A robot's main circuit board lies off to one side of the only frame rail beneath it. Two bars, one under each half of the board, are to carry it; design the bar.

The rail is 20 mm wide and 20 mm high, with a slot in its top for one M5 hammer nut per bar. Measure from the rail's middle line and top face. The board's underside is at 27 mm, and solder tails, nuts and screw ends stand out beneath it. Its three 3.2 mm holes over each bar are at -49, 80 and 145 mm across the rail, for 2.9 mm thread-forming screws.

When a plug is pushed in, the far end of one bar takes up to 20 N, the board's weight included. It must not swing round on its single screw. Indoors, dry, 20 a year.

One screw cannot stop a bar from swinging, so the bar straddles the rail. A notch 20.2 mm wide has jaws that reach 16 mm down both sides and keep it square.

From the jaws the underside rises toward each end, since bending fades there. Next to the rail the bar is 23 mm deep. Over the rail only 7 mm remains: 20 N x 135 mm / (12 x 7² / 6) = 28 MPa, if the jaws gave no help at all. PETG takes that along its layers, so the 12 mm thick bar is printed lying on its side.

Three posts, 8 mm wide, lift the board to 27 mm and leave the space between them open for what stands out beneath it. Each has a 2.3 mm pilot hole, 9 mm deep. The M5 screw goes down through the 7 mm part into the rail's nut.

The model, in CadQuery:

```python
"""Controller bar. Lies on its side: x runs along it, y is the height above the rail that it straddles."""

import cadquery as cq

CLEAR = {3: 3.4, 4: 4.5, 5: 5.5}  # clearance holes
PILOT, PILOT_DEPTH = 2.3, 9  # for 2.9 mm thread-forming screws
SLIP = 0.2  # play of a printed face that is pushed together
RAIL = 20
RAIL_TOP = 270
CONTROLLER_AT = (5, 48)
CONTROLLER_Z = 297
BAR_POSTS = (-97, 32, 97)
BAR_T, BAR_CHORD, BAR_DEPTH, BAR_POST_W = 12, 7, 16, 8

posts = [CONTROLLER_AT[1] + v for v in BAR_POSTS]
near, far, height, notch = posts[0] - BAR_POST_W / 2, posts[-1] + BAR_POST_W / 2, CONTROLLER_Z - RAIL_TOP, (RAIL + SLIP) / 2
bar = (
    cq.Workplane("XY")
    .polyline([(near, BAR_CHORD), (near, 0), (-RAIL, -BAR_DEPTH), (-notch - 1, -BAR_DEPTH), (-notch, 1 - BAR_DEPTH), (-notch, 0), (notch, 0), (notch, 1 - BAR_DEPTH),
               (notch + 1, -BAR_DEPTH), (2 * RAIL, -BAR_DEPTH), (far, -2), (far, BAR_CHORD)])
    .close()
    .extrude(BAR_T / 2, both=True)
    .pushPoints([(x, height / 2) for x in posts])
    .rect(BAR_POST_W, height)
    .extrude(BAR_T / 2, both=True)
)
bar = (
    bar.copyWorkplane(cq.Workplane("ZX", origin=(0, height, 0)))
    .pushPoints([(0, 0)])
    .hole(CLEAR[5])
    .pushPoints([(0, x) for x in posts])
    .hole(PILOT, PILOT_DEPTH)
)

result = bar
```
